- Closes the outboard side of a mecanum wheel, 80 mm across, and holds the free tips of its nine roller pins.
- From the wheel's middle plane, outboard positive: the inner half's flat face is at 0, with an 11.6 mm spigot standing up to 5.6 mm and a 3 mm peg at 14 mm radius, 40 degrees.
- Pins: 2.5 mm steel, crossing the middle plane at 32.5 mm radius from 0 degrees on, 45 degrees to the axle, outboard end leaning anticlockwise seen from outboard. Tips lie 20.9 mm along the pin and may stand 0.8 mm off their place.
- Rollers 35.4 mm long and 15 mm across, swelling 0.25 mm in length, run against this piece.
- Three 2.9 mm screws pass at 14 mm radius (0, 120, 240 degrees) into a centre trim of 21.5 mm radius, which sits inside.
- 9 N on one roller. Must clear the floor at a 1.5 degree lean.
- Assembled by hand in one straight push; 6,000 a year, with a plain two-part mould.

One push has to catch nine slanted tips, so every seat opens along the axle and widens into a funnel with walls at 16 degrees. The seat itself is 2.6 mm wide, 0.1 mm over the pin. The tip lies 2.8 mm deep and keeps 0.3 mm of end play. The same openings let a two-part mould draw without slides, in ABS.

The thrust faces stand 18.1 mm from each roller's middle, giving 0.4 mm of play. Lobes reaching about 39 mm radius stay off the floor when the wheel leans.

An 11.75 mm bore fits the spigot with a short lead-in. The peg gets a slot 4 mm long, so it fixes the angle without fighting the bore. The three screw holes are 3.2 mm, so the screws pass freely and pull on the trim. A drafted recess of 22 mm radius takes that trim over a 2.4 mm floor. The ring behind the lobes is cored out to keep the walls from growing thick.

CAD program (CadQuery, mm):

```python
"""Right-hand outer plate."""

import cadquery as cq
from math import acos, atan2, cos, degrees, radians, sin, tan

rollers = 9
roller_angle = 45
roller_circle = 32.5
core_l = 35.4
pin_d, pin_l, pin_chamfer = 2.5, 43, 0.25  # a ground shaft, bought cut to length within 0.1
roller_play = 0.4  # at each end: the mouldings' scatter, and 0.25 in all that the nylon swells
pin_seat = 4
pin_play = 0.3  # at its tip, in the outer plate
thrust_z = core_l / 2 + roller_play  # the lobes' faces that the roller runs between
pin_foot = -thrust_z - pin_seat
pin_tip = pin_foot + pin_l
face_z, tooth_z = 18.5, 9.5
rim_r, rim_draft, rim_round, rim_inner_round = 35.4, 3, 1.2, 0.8
lobe_circle, lobe_r, lobe_angle, lobe_blend, lobe_crown = 34.5, 4.5, 24, 3, 5  # the tips stay a millimetre inside the treads
valley = [(24.8, 40, face_z), (37.4, 22, face_z), (35, 35.5, 13.5), (35, 46.5, face_z)]  # radius, angle, z: apex, ridge, floor, ridge
pocket_from, pocket_side, pocket_mouth, pocket_round, tooth_round = 25.8, 6.2, -1.8, 2, 3
recess_r, recess_chamfer, recess_round, drum_wall = 22, 2.3, 2, 2.4
hollow = [(24.5, 15.6), (30.6, 13.2), (31.4, tooth_z)]  # radius, z: cored out behind the ring
floor_t, drum_draft = drum_wall, 1
socket_play, socket_round = 0.1, 0.8
funnel_z, funnel_angle = 12.6, 16  # it catches a pin's tip that stands 0.8 off its place
hub_d = 11.6
screws_per_wheel = 3
screw_circle = 14
screw_hole = 3.2
peg_d, peg_angle, peg_slot = 3, 40, 4
fit_play = 0.15
lead_in = 0.4
root_round = 0.8


def polar(radius, angle, z=0):
    return cq.Vector(radius * cos(radians(angle)), radius * sin(radians(angle)), z)


def lean(length, angle):
    return length * tan(radians(angle))


def turned(*points):
    """A solid of revolution about z, from (radius, z) points."""
    return cq.Workplane("XZ").polyline(points).close().revolve(360, (0, 0, 0), (0, 1, 0))


def wedge(apex, *others):
    """A three-sided cutter from an apex through three points, and on past them."""
    a = apex
    b, c, d = [apex + (point - apex) * 2 for point in others]
    faces = [
        cq.Face.makeFromWires(cq.Wire.makePolygon(corners, close=True))
        for corners in ([a, b, c], [a, b, d], [a, c, d], [b, c, d])
    ]
    return cq.Workplane(obj=cq.Solid.makeSolid(cq.Shell.makeShell(faces)))


def cut_around(body, tool):
    """Cut the tool out once for every roller."""
    for i in range(rollers):
        body = body.cut(tool.rotate((0, 0, 0), (0, 0, 1), i * 360 / rollers))
    return body


def roller_seat():
    return cq.Location((roller_circle, 0, 0), (1, 0, 0), -roller_angle)


def roller_pocket(reach=lobe_circle + 2 * lobe_r):
    """The room for one roller's end: a thrust face square to the pin, and a wall along the barrel."""
    _, y, z = (roller_seat() * cq.Location((0, -pocket_side, thrust_z))).toTuple()[0]
    fall = z - tooth_z
    return (
        cq.Workplane("YZ", origin=(pocket_from, 0, 0))
        .polyline([(y, z), (2 * pocket_mouth - y, tooth_z - fall), (y + lean(2 * fall, 90 - roller_angle), tooth_z - fall)])
        .close()
        .extrude(reach - pocket_from)
        .edges(">Z")
        .fillet(pocket_round)
    )


def pin_socket():
    """The outer plate's seat for the pin's tip. It opens along the axle into a funnel, so the plate drops onto all nine pins at once."""
    width = pin_d + socket_play
    wall = (roller_seat() * cq.Location((0, pin_d / 2, pin_tip - pin_chamfer))).toTuple()[0][1] + socket_play
    flare = lean(funnel_z - tooth_z, funnel_angle)
    throat = cq.Sketch().rect(width, 2 * width).vertices().fillet(socket_round)
    mouth = cq.Sketch().rect(width + 2 * flare, 2 * (width + flare)).vertices().fillet(socket_round + flare)
    way = cq.Workplane("XY", origin=(roller_circle, wall - width, funnel_z)).placeSketch(throat).extrude(face_z - funnel_z)
    funnel = (
        cq.Workplane("XY", origin=(roller_circle, wall - width, tooth_z))
        .placeSketch(mouth)
        .extrude(funnel_z - tooth_z, taper=funnel_angle)
    )
    return (
        cq.Workplane(cq.Plane(roller_seat() * cq.Location((0, width, pin_tip + pin_play))))
        .slot2D(3 * width, width, 90)
        .extrude(-2 * width)
        .intersect(way)
        .union(funnel)
    )


def rim_edges(body, side):
    """Where the drafted rim meets the faces that look outward (1) or toward the rollers (-1)."""
    faces = body.faces().vals()
    rim = [edge for face in faces if 0.01 < face.normalAt().z < 0.1 for edge in face.Edges()]
    return [
        edge
        for face in faces
        if side * face.normalAt().z > 0.3
        for edge in face.Edges()
        if any(edge.isSame(other) for other in rim)
    ]


def lobed_blank():
    """The rim with its nine lobes blended in, drafted from tooth_z up: sectors of cones, and webs between their axes."""
    height = face_z - tooth_z
    fall = lean(height, rim_draft)
    blend_circle = rim_r + lobe_blend
    spread = degrees(acos(
        (lobe_circle**2 + blend_circle**2 - (lobe_r + lobe_blend) ** 2) / (2 * lobe_circle * blend_circle)
    ))  # from a lobe's middle to the axis of its blend
    left, right = polar(blend_circle, spread), polar(blend_circle, -spread)
    flank = degrees(atan2(left.y, left.x - lobe_circle))

    rim = cq.Solid.makeCone(rim_r, rim_r - fall, height, angleDegrees=360 / rollers - 2 * spread)
    rim = rim.moved(cq.Location((0, 0, 0), (0, 0, 1), spread))
    lobe = cq.Solid.makeCone(lobe_r, lobe_r - fall, height, angleDegrees=2 * flank)
    lobe = lobe.moved(cq.Location((lobe_circle, 0, 0), (0, 0, 1), -flank))
    blend = cq.Solid.makeCone(lobe_blend, lobe_blend + fall, height)
    web = (
        cq.Workplane("XY")
        .polyline([(0, 0), (right.x, right.y), (lobe_circle, 0), (left.x, left.y)])
        .close()
        .extrude(height)
        .cut(cq.Workplane(obj=blend.translate(left)))
        .cut(cq.Workplane(obj=blend.translate(right)))
        .solids()
        .val()
    )
    pieces = [
        piece.moved(cq.Location((0, 0, tooth_z), (0, 0, 1), lobe_angle + i * 360 / rollers))
        for i in range(rollers)
        for piece in (web, lobe, rim)
    ]
    return cq.Workplane(obj=pieces[0].fuse(*pieces[1:], glue=True).clean())


def lobed_drum():
    """What both plates of a right-hand wheel share: nine lobes and valleys on a ring, the drum and its floor."""
    crowning = cq.Workplane("XY").circle(lobe_circle + lobe_crown).extrude(face_z).edges(">Z").fillet(lobe_crown)
    drum = lobed_blank().intersect(crowning)
    drum = cut_around(drum, wedge(*[polar(*point) for point in valley]))
    ridges = drum.faces(">Z").edges("%LINE").vals()
    drum = drum.newObject([*ridges, *rim_edges(drum, 1)]).fillet(rim_round)

    # behind the ring: the hollow, the drum and the pockets
    drum_r, drum_top = hollow[0]
    drum = drum.cut(turned((0, tooth_z), (0, drum_top), *hollow))
    drum = cut_around(drum, roller_pocket())
    drum = drum.faces("<Z").edges("%LINE").fillet(tooth_round)
    drum = drum.newObject(rim_edges(drum, -1)).fillet(rim_inner_round)
    drum = drum.union(turned((0, 0), (drum_r - lean(drum_top, drum_draft), 0), (drum_r, drum_top), (0, drum_top)))

    # the recess and the screw holes in its floor
    mouth = face_z - recess_chamfer
    recess = (
        turned((0, floor_t), (recess_r - lean(mouth - floor_t, drum_draft), floor_t), (recess_r, mouth), (recess_r + recess_chamfer, face_z), (0, face_z))
        .edges(cq.selectors.RadiusNthSelector(1))
        .fillet(recess_round)
        .edges("<Z and %CIRCLE")
        .fillet(root_round)
    )
    screws = (
        cq.Workplane("XY")
        .polarArray(screw_circle, 0, 360, screws_per_wheel)
        .circle(screw_hole / 2)
        .extrude(floor_t)
    )
    return drum.cut(recess).cut(screws)


def make_right_outer_plate():
    pilot = (hub_d + fit_play) / 2
    plate = cut_around(lobed_drum(), pin_socket())
    plate = plate.cut(turned((0, 0), (pilot + lead_in, 0), (pilot, lead_in), (pilot, floor_t), (0, floor_t)))
    peg = (
        cq.Workplane("XY")
        .transformed(rotate=(0, 0, peg_angle))
        .center(screw_circle, 0)
        .slot2D(peg_slot, peg_d + fit_play)
        .extrude(floor_t)
    )
    return plate.cut(peg)


result = make_right_outer_plate()
```
